- Keeps dust out of an electronics bay on a robot arm.
- It lies between a cast housing and a plastic cap, both with oval rims, 104 × 112 mm outside. The housing's rim is 4 mm wide at the short axis. Just inside it, a lip on the cap reaches into the housing with 0.8 mm play.
- Hard stops hold the two rims 2 mm apart. The stops are round, 5.5 mm in diameter, centred on the short axis at 47.5 mm each side of the middle.
- The cap has only two M3 screws, at those stops, and flexes if the seal pushes hard.
- The cap comes off for service, and the seal must stay with the housing.
- Dry indoor air, some warmth from the electronics.
- 100 a year.

With only two screws on a light cap, the seal has to be soft. Foam is, and it also evens out the roughness of the printed and cast parts.

The sheet is 3 mm thick. The stops squeeze it to 2 mm, by a third, which keeps it in touch all round without bowing the cap much between its screws.

The ring follows the housing's rim: 104 × 112 mm outside and 96 × 103.5 mm inside, which clears the cap's lip by 0.8 mm. It is laser-cut, so 100 a year need no cutting die.

At each stop a 5.7 mm round is cut away, 0.1 mm clear all round. It opens to the inside and leaves a strip of about 1.6 mm outside the stop, so the seal is not broken there. The ring is glued to the housing and stays in place when the cap comes off.

CAD program (FreeCAD, mm):

```python
"""Shoulder gasket."""

import FreeCAD as App
import Part
from FreeCAD import Vector
import math

SHOULDER_D = 104
CAST_WALL = 4
CAP_SLANT = 22
GASKET_FREE = 3
CAP_LAND = 5.5
CAP_SCREW_IN = 4.5


def oval(half_width):
    stretch = 1 / math.cos(math.radians(CAP_SLANT))
    return Part.Ellipse(Vector(0, half_width * stretch, 0), Vector(-half_width, 0, 0), Vector(0, 0, 0))


def slant_ring(outer, inner, height):
    """An oval ring, by its outer and inner half-widths along x, the short axis; along y both are stretched."""
    outside = Part.Wire([oval(outer).toShape()])
    # The opening is drawn as two halves that meet on the x axis, at the screws
    opening = oval(inner)
    inside = Part.Wire([
        opening.toShape(-math.pi / 2, math.pi / 2),
        opening.toShape(math.pi / 2, 3 * math.pi / 2),
    ])
    up = Vector(0, 0, height)
    return Part.Face(outside).extrude(up).cut(Part.Face(inside).extrude(up))


gasket = slant_ring(SHOULDER_D / 2, SHOULDER_D / 2 - CAST_WALL, GASKET_FREE)
hole = Part.makeCylinder((CAP_LAND + 0.2) / 2, GASKET_FREE, Vector(-(SHOULDER_D / 2 - CAP_SCREW_IN), 0, 0))
for angle in (0, 180):
    gasket = gasket.cut(hole.rotated(Vector(0, 0, 0), Vector(0, 0, 1), angle))

result = gasket
Part.show(result)
```
